This gear is the middle step of a reduction that turns the lead screw of a 900 N actuator.

Its pin is fixed, hardened and 3 mm thick, with a washer at each end; the washers are 7.2 mm apart. Heights start at the lower one.

- Driven by: 11 teeth, module 0.7, shift +0.35, from 0 to 3.3 mm, 13.36 mm away.
- Drives: the screw's gear, 35 teeth, module 0.7, shift -0.35, 25.4 mm across, from 3.3 to 6.9 mm, 16.16 mm away. It needs 0.9 N m, either way, at 240 rpm.
- On the screw's axis a retaining ring, 9 mm across, lies from 2.6 to 3.3 mm.
- Pressure angle 20°; each distance includes 0.06 mm of play.
- Yearly need: 50,000.
- No regreasing; -20 to 60 °C.

At module 0.7 the distances leave 27 teeth for the driven wheel and 11 for the pinion. Spur teeth at two levels can be pressed straight, so I chose sintered steel, hardened, with a honed bore and oil in the pores.

The screw's gear overlaps the wheel in plan, which limits the wheel's height. It is 2.6 mm thick, and with 0.4 mm of float it rises to 3.0 mm, still 0.3 mm below that gear. At 19.8 mm across it passes the retaining ring with 1.8 mm to spare.

The pinion carries the most: 0.9 N m at 12.25 mm radius is 73 N. On one tooth tip, with 3.5 mm of width in mesh and a root 1.15 mm thick, that is 73 x 1.5 x 6 / (3.5 x 1.15²) = 142 MPa. This is why it is hardened steel and not plastic.

Under the pinion's teeth 1.7 mm of wall remains round the 3.03 mm bore. The whole gear is 6.8 mm long.

CAD program (build123d, mm):

```python
"""Second gear."""

from math import acos, cos, degrees, pi, radians, sin, tan
from build123d import *

WHEEL_2 = (27, 0.7, -0.35)
PINION_2 = (11, 0.7, 0.35)
BACKLASH = 0.08
PIN_RUN = 3.03
GEAR_2_H = 6.8
WHEEL_2_W = 2.6
LOW = (Align.CENTER, Align.CENTER, Align.MIN)
CUT = Mode.SUBTRACT
O = [(0, 0)]


def polar(r, angle):
    return r * cos(radians(angle)), r * sin(radians(angle))


def rounds(places, d, z0, z1, draft=0, mode=Mode.ADD):
    """Bosses or holes along z: d across at z0, narrowing toward z1 by the draft."""
    r = [d / 2, d / 2 - abs(z1 - z0) * tan(radians(draft))][:: 1 if z1 > z0 else -1]
    with Locations(*[(x, y, min(z0, z1)) for x, y in places]):
        if draft:
            Cone(*r, abs(z1 - z0), align=LOW, mode=mode)
        else:
            Cylinder(d / 2, abs(z1 - z0), align=LOW, mode=mode)


def gear_outline(teeth, module, shift):
    """Involute teeth of 20 degrees, one of them on +x."""
    pitch, involute = teeth * module / 2, lambda a: tan(a) - a
    base, root = pitch * cos(radians(20)), pitch + module * (shift - 1.25)
    half = (module * (pi / 2 + 2 * shift * tan(radians(20))) - BACKLASH / 2) / (2 * pitch) + involute(radians(20))
    radii = [root + module * (0.1 + 2.15 * k / 5) for k in range(6)]
    flank = [(r, degrees(half - involute(acos(min(base / r, 1))))) for r in radii]
    with BuildSketch() as outline:
        with BuildLine():
            for k in range(teeth):
                at, step = k * 360 / teeth, 360 / teeth
                up, down = ([polar(r, at + side * a) for r, a in flank] for side in (-1, 1))
                Spline(*up)
                Line(up[-1], down[-1])
                Spline(*down)
                ThreePointArc(down[0], polar(root, at + step / 2), polar(radii[0], at + step - flank[0][1]))
        make_face()
    return outline.sketch


bore = PIN_RUN

with BuildPart() as gear:
    extrude(gear_outline(*WHEEL_2), WHEEL_2_W, dir=(0, 0, 1))
    extrude(gear_outline(*PINION_2), GEAR_2_H, dir=(0, 0, 1))
    rounds(O, bore, 0, GEAR_2_H, mode=CUT)

result = gear.part
```
